At the far end of a cross slide, the ball screw needs a bearing and the two bed beams need tying together. Take the beams' top faces and far ends as datum.

The beams are 60 mm wide, with their middles 330 mm apart. The screw's axis runs midway between them, 92 mm up. Its 20 mm journal carries a ball bearing, 42 × 12 mm, which lies 8 to 20 mm in from the beam ends and slides on the journal as the screw grows.

A block on the feeder's arm passes underneath, up to 25 mm above the beams and up to 125 mm from the middle. The slide's edge, 28 to 40 mm above the beams, stops 60 mm from the beam ends, against a 30 mm long rubber buffer that your part holds. Allow 2,000 N there.

One per machine, 60 a year.

This has to be an arch: two feet on the beams, a bar over the passing block, and a hub for the bearing. The feet are 60 mm wide with 260 mm between them. The bar's underside is 29 mm above the beams, 4 mm clear of the block.

Slide, buffer and beam ends leave 30 mm for the thickness. The bar is 23 mm high, and the buffer's M6 thread lies near its mid-height. The slide's edge meets only the buffer's lower half, about 6 mm below that, so a blow bends the bar with little twist: 1,000 N × 6 mm, or 6 N m, on each side. Beside the hub, 1,000 N × 132 mm on a 23 × 30 mm section gives 38 MPa, easy for 6061-T6.

At 60 a year the arch is milled from plate. The bearing's seat is bored 20 mm deep from the rear and ends on a shoulder. The bearing is pressed in there, and the journal is free to slide in it.

Each foot has one M8 screw and one 6 mm dowel, which keep the screw's axis in line.

The part in CadQuery (millimetres):

```python
"""Tail bridge. Ties the bed's far ends and lets the arm's block pass below; its origin is the screw's axis, 92 mm above the beams,
on the rear face, which is flush with the beam ends. y points up, and z toward the slide."""

import cadquery as cq


def both(*values):
    """Each value on both sides of the middle."""
    return sorted(side * value for value in values for side in (-1, 1))


class Tube:
    """A cold-formed hollow section to EN 10219; its corners have a radius of twice the wall."""

    def __init__(self, w, h, wall):
        self.w, self.h, self.wall = w, h, wall


PITCH = {3: 0.5, 4: 0.7, 5: 0.8, 6: 1, 8: 1.25, 10: 1.5, 12: 1.75, 16: 2}
CLEAR = {3: 3.4, 4: 4.5, 5: 5.5, 6: 6.6, 8: 9, 10: 11, 12: 13.5, 16: 17.5}
TAP_DRILL = {3: 2.5, 4: 3.3, 5: 4.2, 6: 5, 8: 6.8, 10: 8.5, 12: 10.2}
LEAD_IN = 0.5
PRESS = 0.02
SLIP = 0.02
PLATE_T = 12
BEARINGS = {6305: (25, 36.6, 62, 17), 6204: (20, 28.6, 47, 14), 6004: (20, 27, 42, 12), 7004: (20, 27, 42, 12)}
PLATE_TOP = 898
DECK_Z = PLATE_TOP + PLATE_T  # the seats of both bed beams and the motor mount, milled in one plane
BED_X = both(165)
BED_TUBE = Tube(60, 60, 8)
BED_H = BED_TUBE.h - 2  # faced on both sides
BED_TOP = DECK_Z + BED_H
SCREW_Z = 1060
BRIDGE_Y, BRIDGE_T, BRIDGE_W, BRIDGE_GAP, BRIDGE_R, BRIDGE_FILLET = 720, 30, 380, 260, 33, 9
BRIDGE_UNDER, BRIDGE_H, BRIDGE_NECK, BRIDGE_DOWEL = 29, 52, 36, 11
TAIL_Y = 729
TAIL_FLOAT = 1
BUFFER_REAR_Z = 1008

BRIDGE_BASE = BED_TOP - SCREW_Z
BRIDGE_SEAT = BRIDGE_Y + BRIDGE_T - TAIL_Y - TAIL_FLOAT

under, top = BRIDGE_BASE + BRIDGE_UNDER, BRIDGE_BASE + BRIDGE_H
flank = [(BRIDGE_GAP / 2, under), (BRIDGE_GAP / 2, BRIDGE_BASE), (BRIDGE_W / 2, BRIDGE_BASE), (BRIDGE_W / 2, top),
         (BRIDGE_R, top), (BRIDGE_R, BRIDGE_R)]
inner_corners = cq.selectors.BoxSelector((-BRIDGE_GAP / 2 - 1, under - 1, 0), (BRIDGE_GAP / 2 + 1, top + 1, BRIDGE_T))

piece = (
    cq.Workplane("XY")
    .polyline(flank + [(-u, v) for u, v in flank[::-1]]).close()
    .extrude(BRIDGE_T)
    .edges("|Z").edges(inner_corners).fillet(BRIDGE_FILLET)
    .edges("|Z").edges("<X or >X").edges(">Y").fillet(5)
    .edges("|Z").edges(">Y").fillet(BRIDGE_R - 3)
)

buffer_hole = [(0, BUFFER_REAR_Z - SCREW_Z)]
piece = (
    piece.faces(">Z").workplane(origin=(0, 0, 0))
    .hole(BRIDGE_NECK)
    .pushPoints(buffer_hole).hole(6, 14)
    .pushPoints(buffer_hole).hole(TAP_DRILL[6], 14 + 3 * PITCH[6])
)

seat_d = BEARINGS[6004][2] - PRESS  # seat of the 6004 bearing, which stops on the shoulder
piece = (
    piece.faces("<Z").workplane(origin=(0, 0, 0))
    .cskHole(seat_d, seat_d + 2 * LEAD_IN, 90, BRIDGE_SEAT)
)

dowel_d = 6 + SLIP
result = (
    piece.copyWorkplane(cq.Workplane("ZX", origin=(0, top, BRIDGE_T / 2)))
    .pushPoints([(0, x) for x in BED_X]).hole(CLEAR[8])
    .pushPoints([(0, x + BRIDGE_DOWEL) for x in BED_X]).cskHole(dowel_d, dowel_d + 2 * LEAD_IN, 90)
)
```
